- Body of the port pod under a model submarine. The pod floods, holds trim weights, and is one of two that the boat stands on: 43 N each.
- Datum: the pod's axis; x aft from the boat's bow collar, y starboard, z up.
- Nose ends at x 113; the tail cap seats at x 442 with a spigot 58 mm across and 7 long. An M6 rod on the axis draws the two together.
- Sleeves of 63.2 mm bore go over it at x 103.5 to 141.5 and 403.5 to 441.5. A 2.2 mm tapping screw holds the front one at x 122, 60 degrees to port of the top.
- Weights 38 mm across slide inside, their lowest point 29.4 mm below the axis.
- Struts: M5 screws with 8.6 mm pegs at x 182 and 335, on lines through y 29.9, z 29.9, leaning 27 degrees from upright toward the axis.
- A lamp cradle sits on top, with M3 screws at x 150 and 190 and an open space round x 172.
- Trapped air must get out.

The sleeves' bore points to standard 63 mm PVC pipe, which cements well and only needs sawing, here to 329 mm. Its 2 mm wall leaves a 59 mm bore, so the weights slide along the floor with 0.1 mm to spare and the cap's spigot drops in freely. Standing on its ends, the pipe would bend most with all 43 N at mid-length; that makes 43·329/4/5,670 = 0.6 N/mm², so the wall is ample even with holes in it.

All the holes are drilled in one jig. Two of 9 mm follow the leaning screw lines, so the pegs enter straight and locate the pod. On top, 3.4 mm holes at x 150 and 190 take the cradle's screws, and a 10 mm hole at x 172, in the cradle's open space, lets the air out as the pod fills. A 1.7 mm pilot takes the sleeve's screw. The pipe is sprayed to match the hull.

The part in build123d (millimetres):

```python
"""Port pod tube."""

from math import cos, radians, sin
from build123d import *

HULL_R = 85
POD_R, POD_WALL, POD_REACH, POD_ANGLES = 31.5, 2, 138, (225, 135)  # 63 mm PVC pipe; port, starboard
POD_FROM = 113
POD_TO = 442
SLEEVE_SCREW_X = 122
SLEEVE_SCREW_ANGLES = (300, 60)
SLEEVE_PILOT_D = 1.7
AIR_HOLE_D = 10
AIR_HOLE_X = 172
STRUT_X = (182, 335)
STRUT_MID = (HULL_R + POD_REACH - POD_R) / 2
STRUT_LEAN = 18
STRUT_BORE = 9
STRUT_PEG_AT = 7
LAMP_FOOT_X = (150, 190)
CLEAR = {3: 3.4, 4: 4.5, 5: 5.5, 6: 6.6}
UP = (Align.CENTER, Align.CENTER, Align.MIN)


def dial(r, angle):
    """The point (y, z) at a clock angle."""
    return r * sin(radians(angle)), r * cos(radians(angle))


def drilled(at, along, d, depth, **more):
    return dict(at=tuple(at), along=tuple(along), d=d, depth=depth, **more)


def inward(x, angle, r):
    """Mouth and direction of a hole that points at the x axis."""
    return (x, *dial(r, angle)), (0, *dial(-1, angle))


def drill(holes):
    """Cuts a list of holes into the part that is being built."""
    for hole in holes:
        with Locations(Plane(hole["at"], z_dir=hole["along"])):
            Cylinder(hole.get("ream", hole["d"]) / 2, hole["depth"], align=UP, mode=Mode.SUBTRACT)
            if "tap" in hole:
                Cylinder(hole["tap"] / 2, hole["tap_depth"], align=UP, mode=Mode.SUBTRACT)
            if "countersink" in hole:
                Cone(hole["countersink"] / 2, 0, hole["countersink"] / 2, align=UP, mode=Mode.SUBTRACT)


def screw_angle(angle):
    """The clock angle of a strut's screw, which stands steeper than its strut."""
    return angle + STRUT_LEAN if angle < 180 else angle - STRUT_LEAN


def strut_hole(x, angle, way, centre=(0, 0)):
    """From inside a strut into the shell (way -1) or into the pod that lies at centre (way 1)."""
    along = Vector(0, *dial(way, screw_angle(angle)))
    return drilled(Vector(x, *dial(STRUT_MID, angle)) - Vector(0, *centre) + along * STRUT_PEG_AT, along, STRUT_BORE, 12)


def pod_holes(angle, screw, feet):
    """Strut holes toward the hull, one for the sleeve's screw, and on top the air hole and those for the lamp's cradle."""
    return [*[strut_hole(x, angle, 1, dial(POD_REACH, angle)) for x in STRUT_X], drilled(*inward(SLEEVE_SCREW_X, screw, POD_R), SLEEVE_PILOT_D, 4),
            drilled(*inward(AIR_HOLE_X, 0, POD_R), AIR_HOLE_D, 5), *[drilled(*inward(x, 0, POD_R), CLEAR[3], 4) for x in feet]]


PORT_POD_HOLES, STARBOARD_POD_HOLES = map(pod_holes, POD_ANGLES, SLEEVE_SCREW_ANGLES, (LAMP_FOOT_X, ()))
holes = PORT_POD_HOLES

with BuildPart() as tube:
    with BuildSketch(Plane.YZ.offset(POD_FROM)):
        Circle(POD_R)
        Circle(POD_R - POD_WALL, mode=Mode.SUBTRACT)
    extrude(amount=POD_TO - POD_FROM)
    drill(holes)

result = tube.part
```
